Four of these wheel cores carry a 390 g toy robot on hard floors, so 800,000 are needed a year. Each is driven by a 2 mm knurled steel axle and wears a soft tyre 12 mm wide and 22 mm outside, whose 16.65 mm bore has a middle groove 0.5 mm deep, 1.6 mm wide at its mouth and 1 mm at its floor. Measured from the tyre's mid-plane, fixed bearing bosses about 5 mm across stand 6.5 mm to each side, and a stalled motor can put 0.09 N m on one wheel.

The core has to grip the axle, hold the tyre and run between two bosses without a washer. Acetal does all three: it takes a press fit, and its hub ends slide on plastic without grease.

The bore is 1.96 mm, so the knurled axle bites along a hub 12.4 mm long. That hub ends 6.2 mm from the mid-plane, 0.3 mm short of each boss, so the wheel can shift no more than 0.3 mm to either side.

The rim is 17 mm across, which stretches the tyre by 0.35 mm so that friction drives it. A bead 0.5 mm high fits the tyre's groove and stops it from creeping sideways.

A solid core would sink and run out of round. I use a 1.6 mm web between hub and a rim about 1.4 mm thick, with 0.8 mm radii at the corners. The tool parts at the bead, and the rim falls away slightly to each side.

The part in build123d (millimetres):

```python
"""Roller. Hub, web and rim; a bead on the rim keeps the tyre in place."""

import math
from build123d import *

BACK = (0, 1, 0)
UP = (0, 0, 1)
COVE = 0.8
ROLLER_W = 12
ROLLER_HUB_D = 17
AXLE_D = 2
KNURL_BITE = 0.04


def spot(way, a, b, h=0):
    return Vector((0, a, b) if way[0] else (a, 0, b) if way[1] else (a, b, 0)) + Vector(way) * h


def outline(way, corners, h=0, inset=0):
    """A closed wire through corners (a, b) or (a, b, radius), moved in by inset."""
    points = [Vector(c[0], c[1]) for c in corners]
    turn = math.copysign(1, sum(p.cross(q).Z for p, q in zip(points, points[1:] + points[:1])))
    runs = []
    for k, corner in enumerate(corners):
        into, out = (points[k] - points[k - 1]).normalized(), (points[(k + 1) % len(points)] - points[k]).normalized()
        bend = math.atan2(into.cross(out).Z, into.dot(out))
        left = Vector(-(into + out).Y, (into + out).X).normalized()
        tip = points[k] + left * (turn * inset / math.cos(bend / 2))
        if len(corner) > 2:
            r = max(corner[2] - inset * turn * math.copysign(1, bend), 0.2)
            leg = r * abs(math.tan(bend / 2))
            run = [tip - into * leg, tip + left * math.copysign(r / math.cos(bend / 2) - r, bend), tip + out * leg]
        else:
            run = [tip]
        runs.append([spot(way, p.X, p.Y, h) for p in run])
    edges = []
    for run, following in zip(runs, runs[1:] + runs[:1]):
        edges += [Edge.make_three_point_arc(*run)] if len(run) > 1 else []
        edges.append(Edge.make_line(run[-1], following[0]))
    return Wire(edges)


def turned(profile, at=(0, 0, 0), axis=UP):
    """A profile of corners (radius, height) turned about an axis."""
    solid = Solid.revolve(Face(outline(BACK, profile)), 360, Axis.Z)
    return solid.moved(Location(Plane(at, z_dir=axis)))


ROLLER_WEB, ROLLER_BEAD = 1.6, 0.5

r, w, bore = ROLLER_HUB_D / 2, ROLLER_W / 2, (AXLE_D - KNURL_BITE) / 2
half = [(bore, w + 0.2), (2.4, w + 0.2), (2.5, ROLLER_WEB / 2, COVE), (r - 1.5, ROLLER_WEB / 2, COVE), (r - 1.4, w), (r - 0.1, w), (r, 0.8), (r + ROLLER_BEAD, ROLLER_BEAD)]
with BuildPart() as roller:
    add(turned(half + [(c[0], -c[1], *c[2:]) for c in reversed(half)]))

result = roller.part
```
